Thirty times a year we need the front side member of a short belt conveyor that feeds 15 kg cartons to a palletizer.

Measure along it from its downstream end, and down from its top edge. Its inner face is flat and borders the lane. At 0 it is welded end to end to the next section's side member, 200 mm high; at 2920 it ends, and an 8 mm plate, 70 mm high, that carries the belt's tail roller is welded to that end, flush with the inner face and the top edge. A steel belt bed is welded on top. Legs of 50 mm square tube stand against the inner face at 540, 1670 and 2720, their tops 140 mm down. Round feet of rail posts, 25 mm across, are welded on top at 320, 1560 and 2800, centred 17 mm outside the inner face.

The drive drum's 25 mm shaft crosses at 70, 62 mm down. Its flanged bearing, 95 mm square with M10 bolts on a 70 mm square, sits on the outer side; the nuts for its bolts are welded to the inner face. The bearing takes 1 kN, the cartons add 0.6 kN.

The neighbours ask for a flat inner face, a shelf on top and room for a bearing outside. A cold-formed S235 channel, 200 x 30 x 4 mm with its flanges outward, offers all three. Its 200 mm height matches the next section and laps the legs by 60 mm for their welds. The 30 mm flange just holds the rail posts' feet, which reach 29.5 mm out.

Strength does not decide. With 0.6 kN in the middle of the longest span, 1130 mm, the bending stress is about 4 MPa.

The bearing fits between the flanges with 10 mm to spare above it. It needs the only holes: one of 40 mm for the shaft and four of 11 mm on the 70 mm square. The beam is sawn to 2920 mm and drilled in a jig, so that the drum lies square to the lane.

The model, in FreeCAD:

```python
"""Metering front beam.

The origin is on the inner face, halfway along and halfway up; x points up, y outward and z upstream.
The downstream end is at z = -1460 and the top edge at x = 100. The channel is drawn without its root radii.
"""

import FreeCAD as App
import Part
from FreeCAD import Vector

BACK = Vector(0, 1, 0)
SIDES = (-1, 1)
CLEAR = {5: 5.5, 6: 6.6, 8: 9, 10: 11, 12: 13.5, 14: 16, 16: 17.5, 20: 24}  # ISO 273
UCF205_SQUARE, UCF205_SCREW = 70, 10
HOIST_DOWN = 1800
CARRIAGE_Z = 2550
PLATE_T = 4
STEP_DOWN = 4  # from the table to the apron, so that cartons meet no edge
APRON_T, APRON_PACKING_H = 5, 8  # cartons step down again to the plate, which can overrun under the apron
APRON_Z = CARRIAGE_Z - PLATE_T + APRON_PACKING_H
TABLE_Z = APRON_Z + APRON_T - HOIST_DOWN + STEP_DOWN
FEED_DECK = TABLE_Z + STEP_DOWN / 2
FEED_BEAM_W, FEED_BEAM_H, FEED_BEAM_WALL = 200, 30, 4  # the channel's back lies on the axis
FEED_TOP = FEED_DECK - 5
FEED_TO = 6100
FEED_MID, FEED_JOINT = FEED_TOP - FEED_BEAM_W / 2, 3180
METER_SPAN = (FEED_JOINT, FEED_TO)
METER_START = 3250
BELT_T = 2
DRUM_D = 130


def square(side, u=0, v=0):
    return [(u + a * side / 2, v + b * side / 2) for a in SIDES for b in SIDES]


def web_holes(spots, d):
    """Holes through a channel's web, at (along, up) from its middle."""
    return [Part.makeCylinder(d / 2, FEED_BEAM_WALL, Vector(up, 0, along), BACK) for along, up in spots]


def profile(w, h, wall):
    """The face of a channel section."""
    x, inner = w / 2, w / 2 - wall
    points = [(-x, 0), (x, 0), (x, h), (inner, h), (inner, wall), (-inner, wall), (-inner, h), (-x, h), (-x, 0)]
    return Part.Face(Part.makePolygon([Vector(px, py, 0) for px, py in points]))


DRUM_AXLE = (METER_START, FEED_DECK - BELT_T - DRUM_D / 2)

span = METER_SPAN
mid = sum(span) / 2
length = span[1] - span[0]
drum = (DRUM_AXLE[0] - mid, DRUM_AXLE[1] - FEED_MID)

section = profile(FEED_BEAM_W, FEED_BEAM_H, FEED_BEAM_WALL)
section.translate(Vector(0, 0, -length / 2))
beam = section.extrude(Vector(0, 0, length))

holes = web_holes([drum], 40) + web_holes(square(UCF205_SQUARE, *drum), CLEAR[UCF205_SCREW])
result = beam.cut(holes)
Part.show(result)
```
